- Pivot for the lower eye of a spring damper, between the two cheeks of a suspension arm.
- Datum: midway between the cheeks. Their inner faces are 20.8 mm to each side, and each is 5 mm thick with an 8.4 mm hole on the pin's axis.
- The cheeks are already welded together when damper and pin go in.
- The damper's eye has a 14.1 mm bore and is 41 mm long. It must keep turning, through about 13 degrees.
- Highest damper force: 3,100 N, across the pin.
- Wet and muddy.
- Yearly need: 360.

With the cheeks welded and only 8.4 mm holes in them, a 14 mm pin cannot pass through from outside. It has to go in sideways with the damper and be held from its ends. So it is a plain rod, 14 mm across and 41.3 mm long, tapped M8 at each end. An M8 × 16 screw through each cheek pulls the steel up against the pin.

A pin exactly as long as the gap between the cheeks, 41.6 mm, would have nothing to let it slip in, and a weld that shrinks at all would keep it out. So the pin is 0.3 mm shorter than the gap. The screws then draw the cheeks in by the 0.3 mm, and the eye keeps the other 0.3 mm as end play.

Each end carries 1,550 N. Over the ring left round the thread, 104 mm², that is 15 MPa in shear; over the screw's core it is about 47 MPa. Bending loads the pin harder: with the force spread along the eye, and the middles of the cheeks 46.3 mm apart, it comes to about 80 MPa where the tapping ends. Drawn free-cutting steel yields at over 300 MPa. Strength doesn't call for a better steel, so I choose a free-cutting one that turns and taps quickly. The threads are 16 mm deep, of which the screws use 11. Zinc protects the pin's ends, and chamfers help it into the eye. Under the turning eye the zinc soon rubs off, and water and mud can creep in, so the pin is coated there with waterproof grease when it goes in, and again whenever the damper is serviced.

The part in CadQuery (millimetres):

```python
"""Eye pin."""

import cadquery as cq

PLATE_T = 5
ARM_W = 51.6
ARM_IN = ARM_W / 2 - PLATE_T
DAMPER_PIN_D = 14
DAMPER_PIN_TAP = 16
EYE_PIN_PLAY = 0.3  # lets the pin slip in between the welded cheeks; the screws then draw them up to it


def half_section(*points):
    """Section of a turned piece, from (diameter, z) corners."""
    return cq.Workplane("XZ").polyline([(d / 2, z) for d, z in points]).close()


def both_ends(half):
    """(diameter, z) corners of a piece whose two ends are alike, from those of its upper half."""
    return [*((d, -z) for d, z in half[::-1]), *half]


def tapped_rod(d, length, thread, depth):
    """Section of a rod with chamfered ends that is tapped from each end."""
    end = length / 2
    outside = [(thread + 1, end), (d - 1, end), (d, end - 0.5)]
    return half_section(*both_ends(outside[::-1] + [(thread, end - 0.5), (thread, end - depth), (0, end - depth - 0.3 * thread)]))


def make_eye_pin():
    section = tapped_rod(DAMPER_PIN_D, 2 * ARM_IN - EYE_PIN_PLAY, 8, DAMPER_PIN_TAP)
    return section.revolve(360, (0, 0, 0), (0, 1, 0))


result = make_eye_pin()
```
